- Left main plate of a delivery robot's chassis. It carries the front axle and a geared rocker pivot.
- Datum: x to the rear from the pivot, z up from the floor, mm. The inner face is 134 from the centre line, the outer 142.
- Two seats with 62 mm spigots, 8 long, and 86 mm flanges on the outer face, at x -267 and x 0, z 100. Each has four M5 x 12 screws on a 75 circle, through 6 mm of flange.
- Gear case inside: four spacers with 8 mm spigots, 2.5 long, and M5 screws, at x -126 and 46, z 78 and 122. Its shaft meshes with the pivot's gear at 54 mm centres, with 0.16 backlash.
- Pan round the lower edge: (-312, 81.5), (-287, 56.5), (215, 56.5), (262, 103.5); M4 screws at x -228, -150, -60, 70, 195.
- Tray on top at z 162; M4 at x -80, 80, 245.
- Body frame outside: M6 at x -285, -50, 130, z 153.
- The seat at x -267 takes 52 N m from its wheel. The one at x 0 takes up to 76 N m, as its rocker also carries a wheel 255 further back.
- 100 a year.

The plate sets the gear mesh: the pivot's gear hangs on one bore and the mating shaft on the four spacer seats. They are therefore milled in one set-up, from the inner face. The outline needs no such accuracy and is laser-cut first.

It is 8 mm 6061. That fills the seats' spigots, gives their M5 screws 6 mm of thread, and leaves 2 mm either side of the M4 threads in the edges. These are 10 mm deep, so pan and tray screw straight on without brackets.

The spacer seats are 8 mm bores, 3 mm deep, with 5.5 mm holes through. The body frame gets 6.6 mm holes.

Three pockets, 5 mm deep, save about 0.3 kg. They keep clear of both seats and of the edge threads, and their 3 mm floors leave the outer face closed against splash water.

CAD program (OpenSCAD, mm):

```openscad
// Left side plate. x and y are the robot's x and z; z = 0 is the inner face.

$fn = 96;
eps = 0.01;

WHEEL_D = 200;
AXLE_Z = WHEEL_D / 2;
FRONT_X = -267;
// ISO 273
CLEAR_5 = 5.5;
CLEAR_6 = 6.6;
THREAD_L = 10;
PLATE_T = 8;
PLATE_POCKET = 5;
FLOOR_Z = 56.5;
TOP_Z = 162;
NOSE_X = -312;
TAIL_X = 262;
CHIN = 25;
HEEL = 47;
KEEL = [[NOSE_X, FLOOR_Z + CHIN], [NOSE_X + CHIN, FLOOR_Z], [TAIL_X - HEEL, FLOOR_Z], [TAIL_X, FLOOR_Z + HEEL]];
PLATE_POCKETS = [[-220, -138, 73, 143], [-114, -46, 73, 143], [58, 220, 73, 143]];  // x0, x1, y0, y1
SEAT_SPIGOT = 62;
SEAT_CIRCLE = 75;
PAN_SCREWS = [-228, -150, -60, 70, 195];
TRAY_SCREWS = [-80, 80, 245];
SPACERS = [for (x = [-126, 46], y = [-22, 22]) [x, y]];
SPACER_SPIGOT = 8;
SPACER_SPIGOT_L = 2.5;
FRAME_SCREWS = [-285, -50, 130];
FRAME_SCREW_Z = 153;

PLATE_AXLES = [[FRONT_X, AXLE_Z], [0, AXLE_Z]];
PLATE_SPACERS = [for (p = SPACERS) [p[0], AXLE_Z + p[1]]];

function circle_of(d, angles = [45, 135, 225, 315], at = [0, 0]) =
    [for (a = angles) at + d / 2 * [cos(a), sin(a)]];

module side_plate_outline() {
    offset(r = 4) offset(delta = -4)
        polygon(concat([[NOSE_X, TOP_Z]], KEEL, [[TAIL_X, TOP_Z]]));
}

module windows(spans, radius) {
    for (s = spans)
        translate([s[0], s[2]])
            offset(r = radius) offset(delta = -radius)
                square([s[1] - s[0], s[3] - s[2]]);
}

// Round holes in the plate's profile
module holes(points, d) {
    for (p = points)
        translate(p) circle(d = d);
}

difference() {
    linear_extrude(PLATE_T)
        difference() {
            side_plate_outline();
            holes(PLATE_AXLES, SEAT_SPIGOT);
            for (axle = PLATE_AXLES)
                holes(circle_of(SEAT_CIRCLE, at = axle), 5);
            holes(PLATE_SPACERS, CLEAR_5);
            holes([for (x = FRAME_SCREWS) [x, FRAME_SCREW_Z]], CLEAR_6);
        }

    // Pockets and spacer seats in the inner face
    translate([0, 0, -eps]) {
        linear_extrude(PLATE_POCKET + eps)
            windows(PLATE_POCKETS, 10);
        linear_extrude(SPACER_SPIGOT_L + 0.5 + eps)
            holes(PLATE_SPACERS, SPACER_SPIGOT);
    }

    // Screw holes in the bottom and top edges
    for (x = PAN_SCREWS)
        translate([x, FLOOR_Z - eps, PLATE_T / 2])
            rotate([-90, 0, 0])
                cylinder(d = 4, h = THREAD_L + eps);
    for (x = TRAY_SCREWS)
        translate([x, TOP_Z + eps, PLATE_T / 2])
            rotate([90, 0, 0])
                cylinder(d = 4, h = THREAD_L + eps);
}
```
